The carrier holds a tracker's solar panel and, above it, its light sensors. Origin on its front face behind the panel's middle; y up, z to the light; mm.
- Panel: 115 × 70, 34 g, its back at z = 3; leads from (±45, −14).
- Behind: a tilt bracket with M3 screws at (−6, −8) and (−6, 7). A load board on M3 screws at (±32, 18.5) and (±32, 33.5), with live pins touching the carrier's plane at x = 0 and ±5, y = 31.
- Both panel leads run up the back to that board and need holding.
- Sensor deck: rests at y = 50, with an M3 screw at x = 0 and M2 screws at x = ±6.25 and ±15.75, all at z = −7. An M3 screw from behind at (0, 42). Sensor leads cross near (±11, 42) to (±7, 44).
- Yoke cheeks at x = ±22 to ±24 rise to the carrier's back round the tilt axis (y = −22.5, z = −13). Level, their arms stop it at y = −6.5 to −2.5 with 10 N.
- Indoors; 1,000 yearly.

I cut this from 2 mm aluminium and bend it twice: a lip forward under the panel's lower edge, and a flange back at the top for the sensor deck.

The wings are 39 mm high, enough for foam pads behind the panel's ends. They stop at y = −6.5, which leaves the panel's lead joints open and gives the yoke's arms a landing. Below that the carrier narrows to 31 mm and passes between the cheeks with over 6 mm to spare each side.

Four M3 screws end well inside the panel's outline, where a nut can't be reached once the panel is on, so those holes are 4.25 mm for clinch nuts. The flange has tapped M2 holes for the sensor screws.

A 15 × 5 mm window keeps the metal 2 mm from the live pins, and two windows in the 37 mm neck pass the sensor leads. Four pairs of slots, each with a 2 mm web between, take cable ties round the panel's leads. The upper ties lie 32.5 mm above the tilt axis, beyond the arms.

The model, in FreeCAD:

```python
"""Carrier."""

import FreeCAD as App
import Part
from FreeCAD import Vector

SHEET, BEND_R = 2, 2  # all aluminium plates; inside radius of their bends
M2 = 2
M3_LOOSE = 3.4
CLINCH_HOLE = 4.25
HORN_TOP = 15
YOKE_W = 48
CHEEK_X = YOKE_W / 2 - SHEET
PIVOT_GAP = 3
PANEL_L = 115
PANEL_W = 70
LIP_W, LIP_REACH = 31, 6.5
WING_LOW, WING_TOP, WING_R, SHOULDER_Y = -6.5, 32.5, 3, 37
NECK_W, DECK_Y, FLANGE_REACH = 37, 51, 11.5  # DECK_Y: the middle of the 2 mm sensor deck
NECK_WINDOW_X, NECK_WINDOW_W, NECK_WINDOW_Y = 9, 9, 37.5
NECK_SCREW_Y, SCREW_ROW = 42, 7  # the row of screws in the flange lies behind the face
CARRIER_EDGE = [(LIP_W / 2, -40), (LIP_W / 2, WING_LOW), (PANEL_L / 2, WING_LOW), (PANEL_L / 2, WING_TOP), (37, WING_TOP),
                (35, SHOULDER_Y), (24, SHOULDER_Y), (NECK_W / 2, 42), (NECK_W / 2, DECK_Y)]
TIE_W = 2.5
TIE_WEB, TIE_SLOT = 2, (2, TIE_W + 1)
PAD_TIE, ARM_TIE = (40, -1.5), (CHEEK_X + SHEET / 2, 10)  # the wire runs along y of the pad ties, along x of the arm ties
EAR_X = CHEEK_X - HORN_TOP
PIVOT_X = PIVOT_GAP - CHEEK_X
WEB_X = (EAR_X + PIVOT_X) / 2
WEB_HOLES = [(WEB_X, y) for y in (-8, 7)]  # above the servo that the tilt bracket carries, where a key reaches the screws from behind
SENSOR_X = 11
SENSOR_HOLES = [(s * 4.75, 0) for s in (-1, 1)]
SENSOR_SCREWS_X = [s * SENSOR_X + x for s in (-1, 1) for x, _ in SENSOR_HOLES]  # tapped in the flange: the screws hold the sensor boards above the deck, and their ends are studs for those below
LOAD_Y = 26
LOAD_LOWER, LOAD_UPPER = ([(s * 32, y) for s in (-1, 1)] for y in (-7.5, 7.5))  # the lower nuts lie behind the panel, and are clinched
CARRIER_CLINCHES = WEB_HOLES + [(x, LOAD_Y + y) for x, y in LOAD_LOWER]
TERMINAL_Y = 5
PIN_WINDOW = (15, 5)  # in the carrier, 2 clear of the terminal's live pins all round


def mirrored(half, sx, sy):
    return half + [(sx * x, sy * y) for x, y in reversed(half)]


def bends(solid, *points):
    """The edges along x through the given (y, z) points."""
    return [e for e in solid.Edges if any(e.CenterOfMass.isEqual(Vector(0, y, z), 1e-4) for y, z in points)]


def upright(solid):
    """The edges along z."""
    return [e for e in solid.Edges if abs(e.tangentAt(e.FirstParameter).z) > 0.99]


def windows(points, width, height, radius):
    """Cutters for rounded windows through the face."""
    cutters = []
    for x, y in points:
        corner = Vector(x - width / 2, y - height / 2, -SHEET - BEND_R - 0.5)
        box = Part.makeBox(width, height, FLANGE_REACH, corner)
        cutters.append(box.makeFillet(radius, upright(box)))
    return cutters


def holes(points, diameter):
    """Cutters for round holes through the face."""
    return [Part.makeCylinder(diameter / 2, 2 * SHEET, Vector(x, y, -1.5 * SHEET)) for x, y in points]


# the bent sheet: lip, face and flange
lip, flange = -PANEL_W / 2, DECK_Y - SHEET / 2  # inside of the lip, outside of the flange
profile = [Vector(-PANEL_L / 2, y, z) for y, z in [
    (lip - SHEET, LIP_REACH), (lip - SHEET, -SHEET), (flange - SHEET, -SHEET), (flange - SHEET, -FLANGE_REACH),
    (flange, -FLANGE_REACH), (flange, 0), (lip, 0), (lip, LIP_REACH),
]]
strip = Part.Face(Part.makePolygon(profile + profile[:1])).extrude(Vector(PANEL_L, 0, 0))
strip = strip.makeFillet(BEND_R + SHEET, bends(strip, (lip - SHEET, -SHEET), (flange, 0)))
strip = strip.makeFillet(BEND_R, bends(strip, (lip, 0), (flange - SHEET, -SHEET)))

corners = [Vector(x, y, -FLANGE_REACH) for x, y in mirrored(CARRIER_EDGE, -1, 1)]
outline = Part.Face(Part.makePolygon(corners + corners[:1])).extrude(Vector(0, 0, 2 * FLANGE_REACH))
outline = outline.makeFillet(WING_R, [e for e in upright(outline) if abs(e.CenterOfMass.x) > PANEL_L / 2 - 0.01])
outline = outline.makeFillet(1.5, [
    e for e in upright(outline)
    if abs(e.CenterOfMass.x) < 50 and lip < e.CenterOfMass.y < flange - SHEET
])

# the lower sensors' leads pass through the neck windows
neck_windows = windows([(s * NECK_WINDOW_X, NECK_WINDOW_Y + 10) for s in (-1, 1)], NECK_WINDOW_W, 20, 1.5)
pin_window = windows([(0, LOAD_Y + TERMINAL_Y)], *PIN_WINDOW, 1.5)

tie_step = (TIE_WEB + TIE_SLOT[0]) / 2
pad_ties = windows(
    [(s * PAD_TIE[0] + d, PAD_TIE[1]) for s in (-1, 1) for d in (-tie_step, tie_step)],
    TIE_SLOT[0], TIE_SLOT[1], 0.5,
)
arm_ties = windows(
    [(s * ARM_TIE[0], ARM_TIE[1] + d) for s in (-1, 1) for d in (-tie_step, tie_step)],
    TIE_SLOT[1], TIE_SLOT[0], 0.5,
)

face_screws = holes([(0, NECK_SCREW_Y)] + [(x, LOAD_Y + y) for x, y in LOAD_UPPER], M3_LOOSE)
clinches = holes(CARRIER_CLINCHES, CLINCH_HOLE)

# the row of screws through the sensor deck and the carrier's flange
deck_screw = Part.makeCylinder(M3_LOOSE / 2, 2 * SHEET, Vector(0, DECK_Y, -SCREW_ROW), Vector(0, -1, 0))
sensor_screws = [
    Part.makeCylinder(M2 / 2, 2 * SHEET, Vector(x, DECK_Y, -SCREW_ROW), Vector(0, -1, 0))
    for x in SENSOR_SCREWS_X
]

carrier = strip.common(outline).cut(
    neck_windows + pin_window + pad_ties + arm_ties + face_screws + clinches + [deck_screw] + sensor_screws
)

result = carrier
Part.show(result)
```
